- Carries a robot vacuum's roller and motor, and leads dirt to the bin. 100,000 a year.
- Origin: robot's centre on the floor; nose −y, z up, x left; points as (y, z); mm.
- Roller: 36.6 across, axis (35.5, 18.3), mouth x −74 to 79.4; 0.12 N m peak.
- Right end: pulley bush 13 x 3 from x −76; motor face x −74, axis (−1.4, 29.2), nose 10, screws 16 apart, 0.8 belt adjustment each way; belt cover at x −82.8, screws (14, 37.6), (52, 26).
- Left end: bearing block 11 square, from below.
- Pivot bearings 4.7 wide at (75, 33.5), x ±82.8 to ±85.6; swing −2 to 4°.
- Stops: at −2° the left front lands on a rest, x 92.3 to 95.4, y 10.8 to 16.7, top at z 15.1; at 4° the chamber meets ribs at x ±50, z 41.9.
- Bin port: y 82.2, x ±30, z 26 to 39.5; 3 mm foam between.
- Guard below z 10.4: latches 16 wide at x ±48.5, gripping at (71, 12.5); left front hook, x 85.7 to 91.5, gripping at (14.4, 20.3).

Belt centres, roller bearings and pivots all depend on each other, so I take them from a single moulding. ABS keeps its size and is stiff. The mould needs slides for both ends and for the throat.

The chamber is an arch of radius 19.2, which leaves 0.9 mm round the roller, with a 1.6 mm wall. Its end walls run back as arms to 4.4 mm trunnions.

The throat is 62 x 13 mm and widens toward the bin, so that nothing wedges in it. It ends at y 80.15 and squeezes the foam from 3 to about 2 mm.

The right wall continues forward as a 2 mm plate for the motor. Slots let motor and screws slide 0.8 mm each way, which tensions the belt without a separate tensioner. At the bush the wall is about 4 mm thick: 3 mm for the seat, and a shoulder of about 1 mm behind it.

Two stirrups under the throat side give the latches an edge at z 12.5, and a bar 3 mm high takes the left hook. The bar runs on past the hook to x 95.6, where it lands on the rest when the head sinks.

The part in build123d (millimetres):

```python
"""Roller housing."""

from math import acos, atan2, cos, degrees, dist, pi, radians, sin, sqrt
from build123d import *

SIDES = (1, -1)  # left, right
DRAFT = 0.6
PILOT = 1.7
BOSS = 4.4
FRAME_X = 96.6
GUARD_Y = (15, 73.5)
HOUSING_Z = 10.5
MOUTH_X = (-74, 79.4)
ROLLER_Y = 35.5
ROLLER_Z = 18.3
CHAMBER_R = 19.2
CHAMBER_WALL = 1.6
ROLLER = (ROLLER_Y, ROLLER_Z)
GUARD_LATCH_X = 48.5
FLOAT_AXIS = (75, 33.5)
FLOAT_PIN_D = 4.4
FLOAT_PIN_X = 85.3
BAR_Y, BAR_Z = (12.1, GUARD_Y[0] - 0.3), (17.3, 20.3)  # the left bar, which takes the guard's hook and lands on the rest
BELT_PITCH = 1.5
BELT_TEETH = 85
PULLEY_TEETH = (15, 50)
BELT_WAY = 163.5
BELT_TAKE_UP = 0.8  # each way, in the motor's slots
BELT_COVER_X, BELT_SCREWS = -82.8, [(14, 37.6), (52, 26)]
THROAT_X, THROAT_Y, THROAT_Z = 31, 80.15, (27, 40)


def polar(length, angle, start=(0, 0)):
    return start[0] + length * cos(radians(angle)), start[1] + length * sin(radians(angle))


def heading(a, b):
    return degrees(atan2(b[1] - a[1], b[0] - a[0]))


def belt_span():
    """The centre distance at which the belt is taut."""
    free = (BELT_TEETH - sum(PULLEY_TEETH) / 2) * BELT_PITCH
    step = (PULLEY_TEETH[1] - PULLEY_TEETH[0]) * BELT_PITCH / 2 / pi
    return (free + sqrt(free**2 - 8 * step**2)) / 4


ROLLER_MOTOR = polar(belt_span(), BELT_WAY, ROLLER)
ACROSS = Plane.YZ  # sketches in (y, z), drawn out along x
ALONG = Plane((0, 0, 0), x_dir=(-1, 0, 0), z_dir=(0, 1, 0))  # sketches in (-x, z), drawn out along y


def polygon(points, r=0):
    face = Face(Wire.make_polygon(points))
    face = face if face.normal_at().Z > 0 else Face(Wire.make_polygon(points[::-1]))
    return face.fillet_2d(r, face.vertices()) if r else face


def rect(x0, x1, y0, y1, r=0):
    return polygon([(x0, y0), (x1, y0), (x1, y1), (x0, y1)], r)


def centred(at, width, height, r=0):
    return rect(at[0] - width / 2, at[0] + width / 2, at[1] - height / 2, at[1] + height / 2, r)


def disc(at, d):
    return Face(Wire.make_circle(d / 2, Plane((at[0], at[1], 0))))


def discs(points, d):
    return [disc(at, d) for at in points]


def belted(a, ra, b, rb):
    """The outline that a belt takes round two circles."""
    way, spread = heading(a, b), degrees(acos((ra - rb) / dist(a, b)))
    p = [polar(ra, way + spread, a), polar(ra, way - spread, a), polar(rb, way - spread, b), polar(rb, way + spread, b)]
    return Face(Wire([Edge.make_three_point_arc(p[0], polar(ra, way + 180, a), p[1]), Edge.make_line(p[1], p[2]),
                      Edge.make_three_point_arc(p[2], polar(rb, way, b), p[3]), Edge.make_line(p[3], p[0])]))


def paired(shapes):
    return [*shapes, *(s.mirror(Plane.YZ) for s in shapes)]


def prism(sketch, z0, z1, draft=DRAFT, on=Plane.XY):
    """The sketch drawn out from z0 to z1; it narrows on its way by the draft."""
    solids = []
    for face in sketch if isinstance(sketch, list) else sketch.faces():
        solid = Solid.extrude(face.translate((0, 0, z0)), (0, 0, z1 - z0))
        if draft:
            flanks = [f for f in solid.faces() if abs(f.normal_at().Z) < 0.5]
            solid = solid.draft(flanks, Plane((0, 0, z0), z_dir=(0, 0, z1 - z0)), draft)
        solids.append(solid.transform_shape(on.reverse_transform))
    return solids


def barrel(sketch, z0, parting, z1, draft=DRAFT, on=Plane.XY):
    """The same, drafted both ways from a parting."""
    return [a.fuse(b).solid() for a, b in zip(prism(sketch, parting, z0, draft, on), prism(sketch, parting, z1, draft, on))]


def corners(shape, inside=True):
    """The edges at which its faces meet in an inside corner, or else in an outside one."""
    normals, found = {}, ShapeList()
    for face in shape.faces():
        for edge in face.edges():
            normals.setdefault(edge, []).append(face.normal_at(edge.position_at(0.5)))
    for edge, pair in normals.items():
        if len(pair) == 2 and pair[0].get_angle(pair[1]) > 30 and (pair[0].cross(pair[1]).dot(edge.tangent_at(0.5)) < 0) == inside:
            found.append(edge)
    return found


def long_corners(shape, least, **spans):
    """Its inside corners that are at least so long, and whose middles lie within the spans given for X, Y and Z."""
    return corners(shape).filter_by(lambda edge: edge.length >= least and all(low < getattr(edge.center(), axis) < high for axis, (low, high) in spans.items()))


def pad(sketch, z0, z1, draft=DRAFT, on=Plane.XY):
    add(prism(sketch, z0, z1, draft, on))


def pocket(sketch, z0, z1, draft=DRAFT, on=Plane.XY):
    cut(prism(sketch, z0, z1, draft, on))


def cut(solids):
    add(solids, mode=Mode.SUBTRACT)


def keep(solids):
    add(solids, mode=Mode.INTERSECT)


END_X = (MOUTH_X[0] - 2, MOUTH_X[1] + 2.4)  # outer faces of the housing's end walls
CATCH_Z, BUSH_WALL = HOUSING_Z + 2, 3.9
HOUSING_GATE = (END_X[0] + 4.4, ROLLER_Y)  # a pip over the thickest wall takes the sprue
CAP_W = 11  # the bearing cap's square
ROLLER_MOTOR_SCREWS = [polar(8, heading(ROLLER_MOTOR, ROLLER) + s * 90, ROLLER_MOTOR) for s in SIDES]
LATCH_ARM_Y = 70.8
LATCH_ARM_W = 16
PULLEY_BUSH = (10, 13, 3)  # bore, outside and length
STIRRUP_TOP = [(GUARD_Y[1] - 0.2, CATCH_Z), (LATCH_ARM_Y + 0.15, CATCH_Z), (ROLLER_Y + CHAMBER_R + 1.8, ROLLER_Z)]
ARM_UNDERSIDE = [(FLOAT_AXIS[0] - 14, ROLLER_Z), (FLOAT_AXIS[0] + 3.5, FLOAT_AXIS[1] - 3.5)]


def arch(r, foot):
    """The chamber across the roller: round above its axis, with legs that lean by foot."""
    y, z = ROLLER
    feet = [(y + s * (r + foot), HOUSING_Z) for s in SIDES]
    return Face(Wire([Edge.make_three_point_arc((y + r, z), (y, z + r), (y - r, z)), *Wire.make_polygon([(y - r, z), feet[1], feet[0], (y + r, z)], close=False).edges()]))


def throat(end=THROAT_Y + 1):
    """The air way from the chamber to the bin; it widens toward the bin."""
    return prism(rect(-THROAT_X, THROAT_X, *THROAT_Z, 2), end, ROLLER_Y + 3, DRAFT, ALONG)[0]


def plate_holes():
    """Slots in which the motor and its screws slide to tension the belt, and the pulley bush's seat with its shoulder."""
    x0, (bore, across, length) = END_X[0], PULLEY_BUSH
    slot = lambda at, d: belted(polar(BELT_TAKE_UP, BELT_WAY, at), d / 2, polar(-BELT_TAKE_UP, BELT_WAY, at), d / 2)
    return [*prism([slot(ROLLER_MOTOR, 10.1), *(slot(at, 2.8) for at in ROLLER_MOTOR_SCREWS)], x0 - 1, MOUTH_X[0] + 1, 0, ACROSS),
            *prism(disc(ROLLER, across - 0.08), x0 - 1, x0 + length, 0, ACROSS), *prism(disc(ROLLER, bore + 1), x0, x0 + BUSH_WALL + 1, 0, ACROSS)]


def housing_bounds():
    """The left end wall has draft both ways from the roller's axis."""
    return barrel(rect(END_X[0] - 2, END_X[1], 0, 90), 5, ROLLER_Z, 45)[0]


(x0, x1), outside, rear = END_X, CHAMBER_R + CHAMBER_WALL, ROLLER_Y + CHAMBER_R + 0.8
y, z = FLOAT_AXIS
with BuildPart() as housing:
    pad(arch(outside, -0.1), x0, x1, 0, ACROSS)
    # The end walls run back as arms to the trunnions
    arm = polygon([ROLLER, *ARM_UNDERSIDE, (y + 3.5, z + 3.5), (ROLLER_Y, z + 3.5)])
    walls = prism([rect(x0 - 2, x0 + 2.6, 0, 90), rect(x1 - 2.8, x1 + 2, 0, 90)], ROLLER_Z, 45)
    add([wall & prism(arm, x0, x1, 0, ACROSS)[0] for wall in walls])
    keep(housing_bounds())
    pad(disc(FLOAT_AXIS, FLOAT_PIN_D), -FLOAT_PIN_X, x0 + 1, 0, ACROSS)
    pad(disc(FLOAT_AXIS, FLOAT_PIN_D), x1 - 1, FLOAT_PIN_X, 0, ACROSS)
    # The plate that carries the motor, with the bosses of the belt cover
    pad(belted(ROLLER_MOTOR, 14, (ROLLER_Y - 8, 28), 12.5), x0, MOUTH_X[0], 0, ACROSS)
    pad(discs(BELT_SCREWS, BOSS), BELT_COVER_X, x0, -DRAFT, ACROSS)
    pad(disc(HOUSING_GATE, 3.4), ROLLER_Z + CHAMBER_R + 0.5, ROLLER_MOTOR[1] + 14.1, 2)
    under, over = THROAT_Z[0] - CHAMBER_WALL, THROAT_Z[1] + CHAMBER_WALL
    flank = polygon([(ROLLER_Y, under - 0.6), (THROAT_Y + 1, under), (THROAT_Y + 1, over), (ROLLER_Y, over)])
    add(prism(rect(-THROAT_X - 2, THROAT_X + 2, ROLLER_Y + 1, THROAT_Y), under - 1, over)[0] & prism(flank, -40, 40, 0, ACROSS)[0])
    # A stirrup for each of the guard's latches, and the left bar
    (back, _), (front, _), _ = STIRRUP_TOP
    cheek = prism(polygon([(rear, 14), (front, HOUSING_Z), (back, HOUSING_Z), *STIRRUP_TOP, (rear, ROLLER_Z)]), 0, 80, 0, ACROSS)[0]
    add(paired([cheek & prism(centred((GUARD_LATCH_X + s * (LATCH_ARM_W / 2 + 1.7), 65), 1.9, 30), ROLLER_Z, HOUSING_Z)[0] for s in SIDES]))
    pad(paired([centred((GUARD_LATCH_X, (front + back) / 2), LATCH_ARM_W + 3.4, back - front)]), HOUSING_Z, CATCH_Z, 0)
    bar = [(x1 - 2.4, BAR_Y[0]), (FRAME_X - 1, BAR_Y[0]), (FRAME_X - 1, BAR_Y[1]), (x1 + 2.5, BAR_Y[1]), (x1 - 0.5, BAR_Y[1] + 3.5), (x1 - 2.4, BAR_Y[1] + 3.5)]
    pad(polygon(bar), *BAR_Z, 0)
    cut(prism(arch(CHAMBER_R, 0.1), *MOUTH_X, 0, ACROSS)[0] & prism(rect(x0 + BUSH_WALL, MOUTH_X[1], 0, 70), HOUSING_Z - 0.1, 45)[0])
    cut([throat(), *plate_holes()])
    pocket(discs(BELT_SCREWS, PILOT), BELT_COVER_X, x0, 0, ACROSS)
    pocket(rect(MOUTH_X[1] - 2, x1 + 1, ROLLER_Y - CAP_W / 2 - 0.25, ROLLER_Y + CAP_W / 2 + 0.25), HOUSING_Z - 0.1, ROLLER_Z + CAP_W / 2 + 0.05)
    # Radii where end walls, arms, plate and throat meet the chamber
    fillet(long_corners(housing.part, 20, Z=(under - 1, ROLLER_Z + outside - 0.1)), CHAMBER_WALL / 2)

result = housing.part
```
